This part joins a 12-inch monitor to its stand on a greenhouse robot. Quantity: 40 a year.

Everything is measured from the centre of the monitor's back. The monitor has the VESA 75 pattern, four M4 threads 8 deep on a 75 mm square, and weighs 2.8 kg. Its vents begin 74 to either side and must stay open. From behind comes the stand's column, a steel box section cut at a slant, which meets your part centrally over an area 50 wide and 55 high. The M4 x 8 screws go in from that side, past the column.

Users push the screen's top edge, 126 above the centre, with up to 100 N. The air is damp.

A flat plate does this, 100 by 100 and 3 thick, with four 4.5 mm holes on the 75 mm square. It leaves 12.5 mm from each hole to the edge and ends 24 mm short of the vents. The column ends at least 10 mm short of the screws' centres, both across and in height, so their heads stay free of it.

The push on the screen gives 100 × 126 = 12.6 Nm, or 168 N on each row of screws. The push itself adds 50 N to the upper row, which makes 218 N. With 10 mm from the screws to the column, and only the column's width of 50 counted, bending is 218 × 10 / (50 × 9 / 6) = 29 MPa. S235 yields at 235 MPa, so 3 mm is ample. It also leaves 5 mm of an M4 x 8 screw in the monitor's thread, without reaching its end.

The column is steel and gets welded on, so the plate is S235. It is laser-cut, with corners rounded to 8 mm, and powder coated together with the stand against the damp.

The part in CadQuery (millimetres):

```python
"""VESA plate."""

import cadquery as cq

CLEAR = {2: 2.4, 3: 3.4, 4: 4.5, 5: 5.5, 6: 6.6, 8: 9.0, 10: 11.0}
SHEET = 3
VESA = 75
VESA_PLATE = 100

result = (
    cq.Workplane("XY")
    .rect(VESA_PLATE, VESA_PLATE)
    .extrude(-SHEET)
    .edges("|Z")
    .fillet(8)
    .faces(">Z")
    .workplane()
    .rarray(VESA, VESA, 2, 2)
    .hole(CLEAR[4])
)
```
